- Joins a floor lamp's pole to its swivelling arm: it sits in the pole's top and holds the two bushes in which the arm's pin turns.
- Datum: the pole's top face, on its axis.
- Pole: tube 25 mm outside, 23 inside, with a 5.3 mm cross hole 35 mm below the datum. An M5 x 8 screw passes through it from outside, holds this part and puts its tip into a groove in the pin.
- Pin: 12 mm diameter.
- Bushes: pressed in, one at each end; barrel 15.1 mm across and 6 long, flange 17 across and 1.5 thick, up to 0.25 mm play on the pin.
- Load: 3,700 N mm of bending from the arm.
- The head, 716 mm out, may rock no more than 5 mm each way.
- The top edge is in view. Make 30,000 a year.

Rocking sets the length. A 46 mm spigot under a 2.5 mm flange puts the bushes' outer faces 51.5 mm apart, so the head rocks 0.25 × 716/51.5 = 3.5 mm each way. The bushes' centres are 42.5 mm apart and carry 87 N each.

I turn it from free-cutting steel and chrome it, since the flange shows. The spigot is 22.8 mm, a slip fit in the pole, and the 27 mm flange covers the tube's end. Each end has a 15 mm seat, 6.5 deep, so that a bush seats on its flange and not on the bottom. Between the seats the bore is 12.5 mm, clear of the pin. That leaves a wall of 5.15 mm at the cross hole, about one diameter of M5 thread. Both ends have 0.5 mm chamfers.

CAD program (CadQuery, mm):

```python
"""Top collar."""

import cadquery as cq

EDGE = 0.5  # chamfer on the rims of both ends
POLE_D = 25
COLLAR_D = 27
COLLAR_T = 2.5
SPIGOT_D = 22.8
COLLAR_L, COLLAR_BORE, SEAT_D, SEAT_L = 46, 12.5, 15, 6.5  # a seat for a bush at each end
RETAIN_DROP = 35
RETAIN_D = 5

collar = (
    cq.Workplane("XY")
    .circle(COLLAR_D / 2)
    .extrude(COLLAR_T)
    .union(cq.Workplane("XY").circle(SPIGOT_D / 2).extrude(-COLLAR_L))
    .faces(">Z")
    .workplane()
    .cboreHole(COLLAR_BORE, SEAT_D, SEAT_L)
    .faces("<Z")
    .workplane()
    .hole(SEAT_D, SEAT_L)
    .faces("<Z or >Z")
    .edges()
    .chamfer(EDGE)
)

retainer = (  # tapped
    cq.Workplane("YZ")
    .center(0, -RETAIN_DROP)
    .circle(RETAIN_D / 2)
    .extrude(POLE_D)
)

result = collar.cut(retainer)
```
